Each caster of our field robot hangs in a fork, and this is the fork's side plate, one each side of the wheel. Datum is the swivel axis at the top of the crown, with x toward the trailing side and z up. The crown is a steel plate 72 mm long in x, centred on the axis, and 9.5 mm thick. The cheek joins its edge.

The wheel turns on an M20 bolt at x = 122, z = -216. The soil lies at z = -396; keep 100 mm clear of it. When the wheel hits an edge, each cheek gets 1.15 kN backward and as much upward at the bolt. Mud, fertiliser and wet crop are normal. We need 100 a year.

The worst section is just below the crown, square to the cheek's slant. The two forces act on levers of 189 and 112 mm there, so they add up to 1,150 × 0.301 = 346 N m. A plate 6.35 mm thick and 62 mm wide has a modulus of 4,070 mm³, which gives 85 MPa. S355 has ample reserve there, also beside the weld.

The outline is laser cut flat and needs no bend. It is as long as the crown at the top and slants straight to the axle, where it is 62 mm wide. It runs 30 mm past the bolt's centre, which leaves 20 mm of metal beyond the 20.5 mm hole. Its lowest corner stays about 141 mm off the soil.

The upper edge lies 3 mm below the crown's top, which makes a step for a fillet weld. The lower corners are rounded to 8 mm. Powder coat follows welding.

The model, in CadQuery:

```python
"""Fork cheek. In the fork's side view, with the origin on the swivel axis at the crown's top."""

import cadquery as cq

HEAVY_T = 6.35
CROWN_T = 9.53
CLEAR = {3: 3.4, 4: 4.5, 5: 5.5, 6: 6.6, 8: 9, 10: 11, 12: 13, 16: 16.5, 20: 20.5}
CASTER_D = 360
TRAIL = 122
CROWN_Z = 396
CROWN_L = 72
CHEEK_W = 62
CHEEK_TIP = 30
CASTER_AXLE = 20

axle = cq.Vector(TRAIL, CASTER_D / 2 - CROWN_Z)
along = (axle + cq.Vector(0, CROWN_T)).normalized()
tip, side = axle + along * CHEEK_TIP, cq.Vector(-along.y, along.x) * (CHEEK_W / 2)
outline = [
    (CROWN_L / 2, -3),
    (-CROWN_L / 2, -3),
    (-CROWN_L / 2, -CROWN_T - 2),
    (tip - side).toTuple()[:2],
    (tip + side).toTuple()[:2],
    (CROWN_L / 2, -CROWN_T - 2),
]
cheek = (
    cq.Workplane("XY")
    .polyline(outline)
    .close()
    .moveTo(axle.x, axle.y)
    .circle(CLEAR[CASTER_AXLE] / 2)
    .extrude(HEAVY_T / 2, both=True)
    .edges("|Z")
    .edges(">X or <Y")
    .fillet(8)
)

result = cheek
```
